A push link swings the leg of a pouring robot, and this pin joins the link's eye to the leg's lever. Datum: the lever's end face toward the eye, on the pin's axis.

Behind the face is a reamed hole, 16 mm in diameter and 122.5 mm long, with a 0.8 mm chamfer at its mouth and open at its far end. In front of it the eye, 36 mm wide, begins at 0.5 mm. Its dry bush is 20 mm in bore and 30 mm long, in the middle of the eye. The link pushes and pulls square to the pin with up to 8.4 kN, while the eye turns through about 45°. The pin must not turn in the lever, and has to come out toward the eye for service. The air is hot and dusty. Twelve are needed a year.

The pin is a cantilever: 8.4 kN acts 18.5 mm in front of the face, which makes 155 Nm. In a 16 mm shank that would be about 390 MPa, and the load reverses. With the shoulder at the face, its corner would lie just where the pin is bent most. Left sharp, it would about double the 390 MPa, to some 800 MPa, and even tempered 42CrMo4 bears only about 500 MPa in reversed bending.

The 20 mm diameter therefore runs on 40 mm into the lever. The stress at the face is then about 200 MPa, with no corner there. The corner lies 40 mm deep, where the hole's wall has taken up most of the bending, and has a 0.6 mm radius. Plain C45 bears about 300 MPa in reversed bending, which leaves little for the rubbing at the hole's edge, so I take tempered 42CrMo4 and turn the pin from bar.

The pin doesn't fit a hole that is 16 mm throughout. I ask the lever's designer to open the hole to 20 mm for its first 40 mm, reamed in line with the rest, with 0.8 mm chamfers at its mouth and on its step. The step's chamfer clears the pin's radius.

The journal is 20 mm in diameter and 37 mm long, which leaves the 36 mm eye 1 mm of side play in all. Pressure in the bush is 14 MPa. A 32 mm head, 6 mm thick, keeps the eye on.

The 16 mm shank is 81.5 mm long, 1 mm shorter than the hole behind the step. An M10 screw in its end, with a heavy washer on the lever's far side, therefore draws the pin's shoulder against the hole's step and stops the pin from turning.

That shoulder is only 2 mm high, and between the step's chamfer and its own it bears on a ring about 0.7 mm wide, so the screw has to be tightened moderately and locked.

CAD program (CadQuery, mm):

```python
"""Lever pin. z = 0 on the lever's inner face."""

import cadquery as cq

RUN = 0.05  # running and sliding fits: taken off the shaft
PITCH = {3: 0.5, 4: 0.7, 5: 0.8, 6: 1, 8: 1.25, 10: 1.5, 12: 1.75, 16: 2, 20: 2.5}
ARM_X = 30
LEG_HEAD_FACES = (-111, -26)
LEVER_BORE = 16
PIN_IN, PIN_CORNER = 40, 0.6  # how far the journal's diameter runs on into the lever, and the radius in the corner behind it
PIN_D = 20
ROD_EYE_W = 36


def tap_drill(d, pitch):
    return round(d - pitch + 0.01, 1)


def taps(body, d, depth):
    """Blind threads, and the tap drill's way beyond them."""
    pitch = PITCH[d]
    return body.cboreHole(tap_drill(d, pitch), d, depth, depth + 3 * pitch)


def turned(d, start, end):
    """A step of the pin about z."""
    return cq.Workplane("XY", origin=(0, 0, start)).circle(d / 2).extrude(end - start)


LEVER_END = ARM_X - ROD_EYE_W / 2 - 0.5

tip = LEG_HEAD_FACES[0] + 1 - LEVER_END
shank = turned(LEVER_BORE - RUN, tip, -PIN_IN).faces("<Z").edges().chamfer(0.5)
journal = turned(PIN_D - RUN, -PIN_IN, ROD_EYE_W + 1).faces("<Z").edges().chamfer(0.5)
head = turned(32, ROD_EYE_W + 1, ROD_EYE_W + 7).edges("%CIRCLE").chamfer(0.5)

pin = shank.union(journal).union(head)
# the shank's upper edge, in the corner under the journal
pin = pin.edges(cq.selectors.RadiusNthSelector(1)).edges(">Z").fillet(PIN_CORNER)
pin = taps(pin.faces("<Z").workplane(origin=(0, 0, tip)), 10, 24)

result = pin
```
